- Job: takes the waist motor's torque to the first gear wheel of a robot arm.
- Datum: the motor's flange face, with distances measured along its shaft.
- Shaft: 35 mm diameter, 79 mm long, with a 10 mm key from 24 to 77 mm.
- Mating wheel: module 2.5, 82 teeth, 20° pressure angle, from 54 to 80 mm; centre distance 135 mm.
- Load: 36 N m at peak, both ways; up to 3,000 rpm.
- Surroundings: a greased bore of 76 mm. The pinion goes in with the motor, from the motor's side.
- Quantity: 30 a year.

Centre distance and module settle the teeth: 2 × 135/2.5 - 82 = 26. The tip circle is then 70 mm, which passes the 76 mm bore with 3 mm all round.

The teeth are 24 mm wide against the wheel's 26 mm, so a millimetre of axial error on either side costs no contact. At 36 N m the tooth force is 36/0.0325 = 1.1 kN, and bending is about 1,100/(24 × 2.5 × 0.35) = 52 MPa. Wear matters more than strength at 10 m/s, so the piece is 16MnCr5, hobbed and case-hardened, with the bore ground afterwards to run true.

A hub 52 mm in diameter and 20 mm long stands on the motor's side. It carries an M6 set screw at right angles to the key; the 8.5 mm wall gives it enough thread. The screw holds the pinion along the shaft, and the broached keyway carries the torque. Between the keyway's corners and the tooth root 8 mm of steel remains.

CAD program (build123d, mm):

```python
"""Waist pinion. z = 0 is its toothed end, flush with the shaft's end, 79 from the motor's flange face; z points back to the motor."""

import math
from types import SimpleNamespace as Sizes
from build123d import *

BIG_SERVO = Sizes(side=180, flange=18, stator=140, brake=200, cap=270, cap_side=124, pilot=114.3, pilot_h=3, circle=200, m=12, shaft=35, shaft_l=79, key=(10, 3), plug=40)
WAIST_MODULE, WAIST_TEETH, WAIST_FACE = 2.5, (82, 26), 24
X, Y, Z = Vector(1, 0, 0), Vector(0, 1, 0), Vector(0, 0, 1)
HERE = Location()


def at(origin, z=Z, x=None):
    """A place with its z along z, and its x along x."""
    return Plane(origin, x_dir=x or (Y if abs(Vector(z).X) > 0.9 else X), z_dir=z).location


def polar(r, angle):
    return r * math.cos(math.radians(angle)), r * math.sin(math.radians(angle))


def shape(*corners):
    """A sketch through corners (x, y) or (x, y, radius)."""
    runs = []
    for k, corner in enumerate(corners):
        here = Vector(corner[:2])
        a, b = ((Vector(corners[(k + step) % len(corners)][:2]) - here).normalized() for step in (-1, 1))
        half, r = math.radians(a.get_angle(b)) / 2, corner[2] if len(corner) > 2 else 0
        runs.append([here + a * (r / math.tan(half)), here + (a + b).normalized() * (r / math.sin(half) - r), here + b * (r / math.tan(half))] if r else [here])
    edges = []
    for run, after in zip(runs, runs[1:] + runs[:1]):
        edges += [Edge.make_three_point_arc(*run)] if run[1:] else []
        if (after[0] - run[-1]).length > 1e-6:
            edges.append(Edge.make_line(run[-1], after[0]))
    return upward(edges)


def upward(edges):
    face = Face(Wire(edges))
    return face if face.normal_at().Z > 0 else -face


def box(x0, x1, y0, y1, r=0):
    return shape((x0, y0, r), (x1, y0, r), (x1, y1, r), (x0, y1, r))


def disc(d, x=0, y=0):
    return Face(Wire.make_circle(d / 2, Plane((x, y, 0))))


def slab(sketch, z0, z1):
    return Solid.extrude(sketch.moved(Pos(0, 0, z0)), (0, 0, z1 - z0))


def rod(d, z0, z1, x=0, y=0):
    return slab(disc(d, x, y), min(z0, z1), max(z0, z1))


def cut(place, *tools):
    add([tool.moved(place) for tool in tools], mode=Mode.SUBTRACT)


def keyed(unit, z0, z1, press=0):
    """The bore for a bought unit's shaft and its DIN 6885 key."""
    wide, high = unit.key
    return [rod(unit.shaft - press, z0, z1), slab(box(0, unit.shaft / 2 + high + 0.3, -wide / 2, wide / 2), z0, z1)]


def flank(module, teeth, r, backlash):
    """Half the angle of an involute tooth at the radius r."""
    involute = lambda a: math.tan(a) - a
    pitch, slant = module * teeth / 2, math.radians(20)
    return math.degrees((math.pi * module / 2 - backlash) / (2 * pitch) + involute(slant) - involute(math.acos(min(pitch * math.cos(slant) / r, 1))))


def backlash(module):
    return 0.04 * module


def spur(module, teeth):
    """A spur gear's outline, with a tooth on the x axis."""
    pitch = module * teeth / 2
    root, tip = pitch - 1.25 * module, pitch + module
    form = max(pitch - 0.9 * module, pitch * math.cos(math.radians(20)))
    side = [(r, flank(module, teeth, r, backlash(module))) for r in (form, pitch, tip)]
    foot = (root, side[0][1] + math.degrees(0.2 * module / root))  # the hob's rounded tip leaves a fillet
    edges = []
    for k in range(teeth):
        rise, fall = ([polar(r, 360 * k / teeth + way * a) for r, a in [foot] + side] for way in (-1, 1))
        edges += [Edge.make_line(*rise[:2]), Edge.make_three_point_arc(*rise[1:]), Edge.make_line(rise[3], fall[3]), Edge.make_three_point_arc(*fall[:0:-1]),
                  Edge.make_line(fall[1], fall[0]), Edge.make_line(fall[0], polar(root, 360 * (k + 1) / teeth - foot[1]))]
    return upward(edges)


with BuildPart() as pinion:
    extrude(spur(WAIST_MODULE, WAIST_TEETH[1]), WAIST_FACE)
    add(rod(52, WAIST_FACE, WAIST_FACE + 20))
    cut(HERE, *keyed(BIG_SERVO, 0, WAIST_FACE + 20))
    cut(at((0, 0, WAIST_FACE + 10), Y), rod(6, 0, 30))

result = pinion.part
```
